Half of a hand-set friction joint in a display arm, at shoulder, elbow and wrist. Datum: the joint's axis on the mating face.

- The other half is a disc 160 mm across and 4.76 mm thick. It has four slots for M6 screws at 64 mm radius, each running from 30 to 60 degrees in its quarter, and bears only outside 56 mm radius.
- The screws are M6 x 16 on 1.6 mm washers, entering from the other half at about 8.3 kN each.
- The joint must hold 210 N m, and be settable over 60 degrees of each quarter turn.
- The pivot is a 12 mm shoulder screw with an M10 thread. It seats on this part and runs on into a 26 mm boss welded behind.
- Four link plates, 4.76 mm thick, stand on the back. Their tabs, 4 mm high, are 40 mm wide at 22 mm either side of the axis and 24 mm wide at 65 mm.
- Three per arm, 180 a year.

Four screws at 64 mm radius with a friction of 0.15 hold 4 x 8.3 kN x 0.15 x 64 mm = 320 N m, so the M6 pattern is enough.

One slot gives only 30 degrees. I therefore tap three sets of four holes, at 30, 45 and 60 degrees in each quarter. Each set moves the range on by 15 degrees, and together they cover 60.

The disc is 160 mm across, so it backs the other half out to its rim. In 7.94 mm S355 the M6 threads get 1.3 diameters, and the screws come through by 1.7 mm. The centre is tapped M10, and the pivot's 12 mm shoulder stops on the face.

Four slots, 5.6 mm wide, take the tabs. These end 3.9 mm short of the mating face, which leaves room for plug welds. Outline and slots are laser cut; the threads follow after welding.

The part in build123d (millimetres):

```python
"""Tapped disc."""

import math
from build123d import *

T8 = 7.94
PLAY = 0.5  # of a tab along its slot
DISC_D, SLOT_R, SLOT_MID, SLOT_ARC, CLAMP_SCREW = 160, 64, 45, 30, 6
SLOT_FROM, SLOT_TO = SLOT_MID - SLOT_ARC / 2, SLOT_MID + SLOT_ARC / 2
HOLE_ANGLES = (SLOT_FROM, SLOT_MID, SLOT_TO)  # each set of four tapped holes moves the range on by half a slot
PIVOT_M = 10
INNER_Y, OUTER_Y = 22, 65
INNER_TAB = 40
OUTER_TAB = 24
MORTISE_W = 5.6
UP = (Align.CENTER, Align.CENTER, Align.MIN)


def quarters(radius, start):
    """Four places on a circle."""
    return [(radius * math.cos(math.radians(start + turn)), radius * math.sin(math.radians(start + turn))) for turn in range(0, 360, 90)]


def mortises():
    """The four slots in a disc that take the tabs of the plates."""
    with BuildSketch() as slots:
        for y, tab in ((INNER_Y, INNER_TAB), (OUTER_Y, OUTER_TAB)):
            with Locations((0, -y), (0, y)):
                Rectangle(tab + PLAY, MORTISE_W)
    return slots.sketch


TAPPED_HOLES = [place for angle in HOLE_ANGLES for place in quarters(SLOT_R, angle)]

with BuildPart() as disc:
    Cylinder(DISC_D / 2, T8, align=UP)
    extrude(mortises(), T8, mode=Mode.SUBTRACT)
    with Locations(*TAPPED_HOLES):
        Hole(CLAMP_SCREW / 2)
    Hole(PIVOT_M / 2)

result = disc.part
```
